- Last wheel in a pool cleaner's track gearbox; it turns the output shaft at 110 rpm, both ways, in grease.
- Datum: output shaft axis; z from the plate that closes the gearbox.
- Shaft: 9.98 mm across, with a 3 mm cross hole at z 6.5 for a spring pin 3 x 16 mm.
- Axial neighbours: a bush flange at z 2 and the inner ring of a ball bearing at z 22.
- Pinion: hardened steel, 12 teeth, module 1, 20°, profile shift +0.35, z 10 to 19.8, on an axis 36 mm away. The ratio is 5 to 1.
- On the pinion's axis also turns a wheel 53 mm across, at z 3 to 10; keep clear of it.
- The gearbox wall is 32.6 mm from the output axis.
- Torque: 2.4 N m rated, 4 N m peak.
- Quantity: 3,000 a year.

Brass runs well against a hard steel pinion in grease, and C360 turns and hobs quickly. Sixty teeth with a shift of -0.35 fit the 36 mm centres. The tips reach 30.65 mm, about 2 mm inside the wall.

The toothed disc is 8.5 mm thick and starts at z 11, 1 mm past the neighbouring wheel. That wheel also limits the hub: 36 - 26.5 leaves 9.5 mm of radius, so a 17 mm hub clears it by 1 mm.

The hub runs from z 2.2 to 22. It rests against the bearing's ring and leaves 0.2 mm to the bush, so it also locates the shaft lengthways.

A 3 mm cross hole takes the drive pin, whose ends lie 0.5 mm inside the hub's surface. At 4 N m, each side of the hub bears 4,000 / 13 = 308 N on 3 x 3 mm, or 34 MPa, which brass stands easily. The bore is reamed to 10 mm before hobbing, so that the teeth run true to it.

The model, in build123d:

```python
"""Output gear."""

import math
from build123d import *

SECOND_STAGE = (1, 12, 60)
GEAR_SHIFT = 0.35
BACKLASH = 0.08
GEAR_ROOM = 22
SHAFT_SEAT_D = 10
SECOND_MESH = (11, 19.5)
GEAR_HUB_D = 17
GEAR_PIN_Z = 6.5
THRUST_Z = 2.2
UP = (Align.CENTER, Align.CENTER, Align.MIN)
SIGNS = (-1, 1)


def polar(radius, degrees):
    return radius * math.cos(math.radians(degrees)), radius * math.sin(math.radians(degrees))


def gear_outline(module, teeth, shift, z):
    """Involute teeth at 20 degrees, with the first one on +x."""
    pitch, pressure = module * teeth / 2, math.radians(20)
    base, tip, root = pitch * math.cos(pressure), pitch + module * (1 + shift), pitch + module * (shift - 1.25)
    at_pitch = (module * (math.pi / 2 + 2 * shift * math.tan(pressure)) - BACKLASH) / (2 * pitch)

    def half_tooth(r):
        angle = math.acos(min(base / r, 1))
        return math.degrees(at_pitch + math.tan(pressure) - pressure - math.tan(angle) + angle)

    start = max(base, root)
    radii = (start, (start + tip) / 2, tip)
    edges = []
    for k in range(teeth):
        middle, following = 360 * k / teeth, 360 * (k + 1) / teeth
        rise, fall = ([polar(r, middle + s * half_tooth(r)) for r in radii] for s in SIGNS)
        gap = polar(root, middle + half_tooth(start)), polar(root, following - half_tooth(start))
        edges += [Edge.make_three_point_arc(*rise), Edge.make_line(rise[-1], fall[-1]), Edge.make_three_point_arc(*fall[::-1])]
        if root < base:
            edges.append(Edge.make_three_point_arc(fall[0], polar(root, (middle + following) / 2), polar(start, following - half_tooth(start))))
        else:
            edges.append(Edge.make_line(*gap))
    return Pos(0, 0, z) * Face(Wire(edges))


with BuildPart() as gear:
    extrude(gear_outline(SECOND_STAGE[0], SECOND_STAGE[2], -GEAR_SHIFT, SECOND_MESH[0]), amount=SECOND_MESH[1] - SECOND_MESH[0])
    with Locations((0, 0, THRUST_Z)):
        Cylinder(GEAR_HUB_D / 2, GEAR_ROOM - THRUST_Z, align=UP)
    Cylinder(SHAFT_SEAT_D / 2, 4 * GEAR_ROOM, mode=Mode.SUBTRACT)
    with Locations((0, 0, GEAR_PIN_Z)):
        Cylinder(1.5, 2 * GEAR_HUB_D, rotation=(0, 90, 0), mode=Mode.SUBTRACT)

result = gear.part
```
